Two arm beams of a drone meet in a V on its centre line, each at 56° to that line, and are joined there by a seam. A splice on top must hold their roots together if the seam should crack. From the point where the axes meet, the beams' flat tops are 30 mm wide, 2 mm thick, level with each other and dressed smooth; the frame is already painted and can only be reached from above. With the craft parked, the arms' own weight can pull across the seam with up to 0.6 kN. It sits in sun and rain, and 240 are wanted a year.

A flat V that follows both beams is the simplest splice. It is laser cut from 1.5 mm 5052-H32, tumbled and anodised blue.

The frame is painted and closed from below, so blind rivets hold it. One 3.3 mm hole on each leg, 34 mm from the meeting point, takes a 3.2 mm rivet. Aluminium blind rivets of this size are rated at roughly 0.5 to 0.8 kN in shear, so at 0.6 kN the margin is thin and the rivet's grade must be checked.

Each leg is 22 mm wide on a 30 mm top, which keeps its edges 4 mm inside the beam's. The legs end at 48 mm, so 12 mm of sheet stands behind each hole.

One rivet a leg holds the roots together but can't carry bending. That stays with the seam. All corners are rounded to 2 mm.

The model, in CadQuery:

```python
"""Chevron. Splices two stubs where they meet."""

import math
import cadquery as cq

ARM_ANGLE = 56
CHEVRON_L, CHEVRON_W, CHEVRON_RIVET_S = 48, 22, 34
SHEET_T = 1.5
RIVET_HOLE = 3.3
X = cq.Vector(1, 0, 0)
Y = cq.Vector(0, 1, 0)


def way(angle, first, second):
    """The direction that lies angle degrees from first toward second."""
    return first * math.cos(math.radians(angle)) + second * math.sin(math.radians(angle))


ARM_WAY, ARM_SIDE = way(ARM_ANGLE, X, Y), way(ARM_ANGLE + 90, X, Y)

half, apex = CHEVRON_W / 2, CHEVRON_W / 2 / ARM_WAY.y
tip = [ARM_WAY * CHEVRON_L + ARM_SIDE * side for side in (-half, half)]
rivet = ARM_WAY * CHEVRON_RIVET_S

result = (
    cq.Workplane("XY")
    .polyline([(apex, 0), *[(p.x, p.y) for p in tip], (-apex, 0), *[(p.x, -p.y) for p in tip[::-1]]])
    .close()
    .extrude(SHEET_T)
    .edges("|Z")
    .fillet(2)
    .faces(">Z")
    .workplane(origin=(0, 0, 0))
    .pushPoints([(rivet.x, -rivet.y), (rivet.x, rivet.y)])
    .hole(RIVET_HOLE)
)
```
